Fitters and service staff reach the electrical end of a chiller cabinet through one removable panel. Measure x from the cabinet's front and z from the floor it stands on.

- The end is 178 mm wide. The cabinet's floor sheet lies at z = 15.8 to 17, and the top sheet's underside at z = 304.
- Flanges behind the panel have 3.2 mm pilots for 4.2 mm screws at x = 9 and 169, z = 78 and 234.
- A wiring box opens toward the panel over x = 62 to 116, z = 204 to 304, though a flange of the top sheet hangs in front of it down to z = 291. It must stay accessible with the panel on.
- The box's own cover, 90 × 104 mm, lies on the panel, centred at x = 89, z = 252. Its two 4.2 mm screws, 68 mm apart, hold in the panel.
- A 6 mm thermostat spindle at x = 149, z = 262 ends 2 mm behind the panel and is turned by screwdriver. A 12 mm test finger must not enter there.
- Yearly need: 2,000.

Nothing here needs a bend, because the flanges behind already stiffen the edges. A flat 1 mm galvanised blank, laser cut, is enough.

It is 178 mm wide and runs from z = 11 to 304, so it laps below the floor sheet and stops level with the top sheet's underside. A 54 mm wide notch, 100 mm deep from the top edge, leaves the wiring box open. The fitter can then wire the unit by removing only the small cover, which laps the notch by 18 mm on each side.

Four 5.2 mm holes clear the panel screws. Two 3.2 mm pilots at x = 55 and 123 take the cover's screws directly in the sheet.

The thermostat hole is 11 mm: 2.5 mm of room all round the spindle for the screwdriver, and still too small for the 12 mm test finger to pass. Corners are rounded to 1.5 mm for handling.

The part in CadQuery (millimetres):

```python
"""Access panel."""

import cadquery as cq

DEPTH = 178
HEIGHT = 305
T = 1
ACCESS_BOTTOM = 11
FLANGE = 18
CLEAR, PILOT = 5.2, 3.2  # for No. 8 tapping screws, which are made for sheet of this thickness
SIDE_SCREW_ZS = (78, 234)
BOX_W = 54
BOX_H = 100
COVER_H = 104
COVER_SPAN = 68
CONTROL_X = 149
CONTROL_Z = 262
CONTROL_HOLE = 11

COVER_Z = HEIGHT - T - COVER_H / 2
END_SCREWS = [(x, z) for x in (FLANGE / 2, DEPTH - FLANGE / 2) for z in SIDE_SCREW_ZS]
COVER_SCREWS = [((DEPTH + s * COVER_SPAN) / 2, COVER_Z) for s in (-1, 1)]

box_opening = (
    cq.Workplane("XZ")
    .moveTo(DEPTH / 2, HEIGHT - T)
    .rect(BOX_W, 2 * BOX_H)
    .extrude(-T)
)
control_hole = cq.Workplane("XZ").moveTo(CONTROL_X, CONTROL_Z).circle(CONTROL_HOLE / 2).extrude(-T)
end_holes = cq.Workplane("XZ").pushPoints(END_SCREWS).circle(CLEAR / 2).extrude(-T)
cover_holes = cq.Workplane("XZ").pushPoints(COVER_SCREWS).circle(PILOT / 2).extrude(-T)

panel = (
    cq.Workplane("XZ")
    .moveTo(0, ACCESS_BOTTOM)
    .rect(DEPTH, HEIGHT - T - ACCESS_BOTTOM, centered=False)
    .extrude(-T)
    .cut(box_opening)  # opens the junction box
    .edges("|Y")
    .fillet(1.5)
    .cut(control_hole)
    .cut(end_holes)
    .cut(cover_holes)
)

result = panel
```
